A hard plastic ball, 31 mm across, is moulded round this part and gives a valve's pull handle its grip. The part supplies the thread.

Take its open face as datum. The handle rod, 9.94 mm thick, seats its shoulder on that face and enters with an M8 x 1.25 thread that ends 12 mm in; the first 2.5 mm are relieved. The ball's centre lies 13 mm in from the face, on the same axis, so nothing may come nearer than about 5 mm to the ball's far side, 28.5 mm in.

During moulding it sits on a threaded pin, and no resin may reach the thread. In use the hand may pull or push the ball with 100 N, and the part must neither slip out nor turn. Indoor air, 0 to 80 °C. We fit 1,500 a year.

Free-cutting brass C360 taps cleanly, and the part is turned, grooved, tapped and parted in one holding.

It is 11.5 mm across, which leaves 1.75 mm of wall outside the M8 thread and 1 mm at the waist, and 20 mm long, 8.5 mm short of the ball's far side. The thread runs 14 mm deep, so the rod's 12 mm end cannot bottom before its shoulder seats. The 6.8 mm tapping hole goes on to 16.5 mm and stops there. The closed end of 3.5 mm keeps resin out.

A waist 10 mm across and 3 mm wide at mid-length fills with plastic and keys the part against pulling out. Its shoulder has π/4 x (11.5² - 10²) = 25 mm², so 100 N presses with 4 MPa. A knurl, left undrawn, is rolled on the outside in the same holding and resists turning.

The part in build123d (millimetres):

```python
"""Knob insert."""

from build123d import *

THREAD_D = 8
INSERT_D = 11.5
INSERT_L = 20
INSERT_THREAD_L, CORE_D, CORE_L = 14, 6.8, 16.5
WAIST_D, WAIST_W = 10, 3  # keys the insert in the knob


def insert_blank():
    with BuildPart() as blank:
        with BuildSketch():
            Circle(INSERT_D / 2)
        extrude(amount=INSERT_L)
        with BuildSketch(Plane.XY.offset(INSERT_L / 2)):
            Circle(INSERT_D)
            Circle(WAIST_D / 2, mode=Mode.SUBTRACT)
        extrude(amount=WAIST_W / 2, both=True, mode=Mode.SUBTRACT)
    return blank.part


blank = insert_blank()
with BuildPart() as insert:
    add(blank)
    with BuildSketch():
        Circle(THREAD_D / 2)
    extrude(amount=INSERT_THREAD_L, mode=Mode.SUBTRACT)
    with BuildSketch():
        Circle(CORE_D / 2)
    extrude(amount=CORE_L, mode=Mode.SUBTRACT)

result = insert.part
```
